The cover we need closes the top of a robot's turning body, over a motor that is lifted out there for service. Dust and coolant splash must stay out, and it will take knocks.

Its seat is flat and 220 mm across, round a 192 mm mouth. At the front, a notch for the motor widens the mouth to a radius of 109 mm. M5 threads lie on a 204 mm circle at 45° steps, except at the front, where the notch is. The motor ends 1 mm below the seat.

The body's shoulder overhangs the front half. Its recess allows a radius of 112 mm at the seat and 103 mm at 40 mm up, and a height of 57 mm at a radius of 60 mm. The cover slides in from behind, and its screws are tightened from above or from the side. Plan for 300 a year.

A thin shell in A356 resists knocks and coolant, and sand casting suits 300 a year. The wall is about 4.5 mm. Outside, the dome is 220 mm across at its foot, draws in to 202 mm at 38 mm up and closes in a crown 62 mm high. That leaves about 2 mm in the recess as it slides in. Two round dimples are sunk in the crown. Inside, an open groove between their walls would narrow to 1.3 mm just under the crown, and a ridge of sand that thin breaks off the core. So metal fills this groove, about 9 mm deep, to where it is 6 mm wide. It is about 13 mm thick there, less than the 17 mm bosses.

Seven M5 screws hold it, one at each thread. Each has a cast boss inside and a milled slot, 9.6 mm wide and open to the outside. The head bears only 10 mm above the seat, so a 20 mm screw is enough, and a key can reach it beside the shoulder.

The rim is faced flat and goes on with liquid gasket. At the front notch it rests on a ledge only 1 mm wide; that is the place to watch in a splash test.

The model, in build123d:

```python
"""Dome."""

import math
from typing import NamedTuple
from build123d import *

DRAFT = 1.2
STOCK = 2.5
COVER_WALL = 4
THREAD = {3: (0.5, 2.5, 3.4, 5.5, 2.5), 4: (0.7, 3.3, 4.5, 7, 3), 5: (0.8, 4.2, 5.5, 8.5, 4), 6: (1, 5, 6.6, 10, 5),
          8: (1.25, 6.8, 9, 13, 6), 10: (1.5, 8.5, 11, 16, 8), 12: (1, 11, 12.5, 18, 10)}
SEAT_Z = 324
SEAT_R = 110
DOME_RIM_R, DOME_RIM, DOME_HEIGHT, DOME_SLOT = 101, 38, 62, 9.6
DIMPLE_R, DIMPLE_AT, DIMPLE_ANGLES = 21, 70, (-90, -135)


def ring(pcd, count, start=0.0, centre=(0, 0)):
    return [polar(pcd / 2, start + 360 * k / count, centre) for k in range(count)]


def polar(radius, angle, centre=(0, 0)):
    return (centre[0] + radius * math.cos(math.radians(angle)), centre[1] + radius * math.sin(math.radians(angle)))


def above(z, at=(0, 0)):
    return Plane((*at, z), x_dir=(1, 0, 0), z_dir=(0, 0, 1))


class Bolts(NamedTuple):
    """A pattern of screws. face is the tapped face, looking toward the heads; grip is what lies under a head;
    wall is the thickness that is tapped right through, or 0 for blind holes."""
    face: Plane
    spots: list
    size: int
    length: float
    grip: float
    wall: float = 0

    @property
    def thread_depth(self):
        return self.wall or math.ceil(self.length - self.grip + 1.5 * THREAD[self.size][0])

    @property
    def drill_depth(self):
        return self.wall or self.thread_depth + math.ceil(2 * THREAD[self.size][0])

    def on(self, face):
        return self._replace(face=face)

    def places(self, rise=0.0):
        return [self.face.location * Pos(u, v, rise) for u, v in self.spots]


DOME_BOLTS = Bolts(above(SEAT_Z), ring(204, 8)[1:], 5, 20, 10)


def turned(profile):
    """A solid about z from (radius, z) corners; a third number rounds that corner."""
    with BuildPart() as part:
        with BuildSketch(Plane.XZ):
            add(outline(profile))
        revolve(axis=Axis.Z)
    return part.part


def outline(points):
    """A face from (u, v) corners; a third number rounds that corner."""
    with BuildSketch() as sketch:
        with BuildLine():
            Polyline([p[:2] for p in points], close=True)
        make_face()
        for u, v, radius in (p for p in points if len(p) > 2):
            fillet(sketch.vertices().sort_by_distance((u, v, 0))[0], radius)
    return upward(sketch.sketch)


def upward(sketch):
    face = sketch.faces()[0]
    return face if face.normal_at().Z > 0 else -face


def chain(circles, grow=0.0, knee=40):
    """The outline that runs round circles (centre, radius), one after another."""
    with BuildSketch() as sketch:
        for (a, ra), (b, rb) in zip(circles, circles[1:]):
            way = math.degrees(math.atan2(b[1] - a[1], b[0] - a[0]))
            turn = math.degrees(math.acos((ra - rb) / math.dist(a, b)))
            with BuildLine():
                first = ThreePointArc(*(polar(ra + grow, way + t, a) for t in (turn, 180, -turn)))
                second = ThreePointArc(*(polar(rb + grow, way + t, b) for t in (-turn, 0, turn)))
                Line(first @ 1, second @ 0)
                Line(second @ 1, first @ 0)
            make_face()
        for corner in kinks(sketch.sketch):
            fillet(sketch.vertices().sort_by_distance(corner)[0], knee - grow)
    return upward(sketch.sketch)


def kinks(sketch):
    """The corners of an outline at which its direction jumps."""
    edges = sketch.faces()[0].outer_wire().order_edges()
    return [a @ 1 for a, b in zip(edges, edges[1:] + edges[:1]) if (a % 1).dot(b % 0) < 0.999]


def drawn(face, plane, height, draft=DRAFT, edge=0.0):
    """face stands on plane and narrows by the draft; edge rounds its top. A negative height goes the other way."""
    solid = Solid.extrude_taper(face, (0, 0, abs(height)), draft) if draft else Solid.extrude(face, (0, 0, abs(height)))
    if edge:
        solid = solid.fillet(edge, solid.faces().sort_by(Axis.Z)[-1].edges())
    return (solid if height > 0 else solid.mirror(Plane.XY)).moved(plane.location)


def cut(*tools):
    add(list(tools), mode=Mode.SUBTRACT)


def hollow(outside, room):
    add(outside)
    cut(room)


def sink(plane, face, clear=30):
    """Mills a flat: all of face that stands up to clear above plane is taken away."""
    cut(drawn(face, plane, clear, 0))


def drill(bolts, counterbore=0.0, clear=0.0):
    """Clearance holes through the grip, with a counterbore that reaches clear above the seat of the head."""
    r = THREAD[bolts.size][2] / 2
    head = [(counterbore / 2, bolts.grip), (counterbore / 2, bolts.grip + clear), (0, bolts.grip + clear)] if counterbore else [(0, bolts.grip)]
    hole = turned([(0, -0.5), (r, -0.5), (r, bolts.grip), *head])
    cut(*(hole.moved(place) for place in bolts.places()))


def finished(part):
    return Part(part.part.solids())


def dome_shape(wall=0.0):
    rim = (DOME_RIM_R - wall, DOME_RIM - 0.8 * wall)
    with BuildPart() as dome:
        with BuildSketch(Plane.XZ):
            with BuildLine():
                Polyline((0, DOME_HEIGHT - wall), (0, -STOCK), (SEAT_R + 0.6 - wall, -STOCK), rim)
                TangentArc((0, DOME_HEIGHT - wall), rim, tangent=(1, 0))
            make_face()
        revolve(axis=Axis.Z)
        for angle in DIMPLE_ANGLES:
            at, floor = polar(DIMPLE_AT, angle), DOME_RIM + 1 - wall
            cut(turned([(0, floor), (DIMPLE_R - 2 + wall, floor, 4 + wall), (DIMPLE_R + 4 + wall, DOME_HEIGHT + 2), (0, DOME_HEIGHT + 2)]).moved(Pos(*at)))
        if wall:
            # Metal fills the groove between the dimples, where the core's sand would be less than 6 mm thick
            (a, b), inner, outer = DIMPLE_ANGLES, DIMPLE_AT - 14, DIMPLE_AT + 11
            groove = outline([polar(inner, a), polar(outer, a), polar(outer, b), polar(inner, b)])
            cut(drawn(groove, above(DOME_HEIGHT), DOME_RIM + 0.5 - DOME_HEIGHT))
    return dome.part


def bossed(room, spots, boss, height):
    """The room of a cover, less the bosses of its screws."""
    with BuildPart() as inside:
        add(room)
        cut(*(Solid.make_cone(boss, boss + height * 0.03, height, above(-STOCK, at)) for at in spots))
    return inside.part


def dome_casting():
    return dome_shape(), bossed(dome_shape(COVER_WALL + 0.5), DOME_BOLTS.spots, 8.5, DOME_HEIGHT)


with BuildPart() as dome:
    hollow(*dome_casting())
    split(bisect_by=Plane.XY)
    for u, v in DOME_BOLTS.spots:
        sink(above(DOME_BOLTS.grip), chain([((u, v), DOME_SLOT / 2), ((1.15 * u, 1.15 * v), DOME_SLOT / 2)]), DOME_HEIGHT)
    drill(DOME_BOLTS.on(Plane.XY))

result = finished(dome)
```
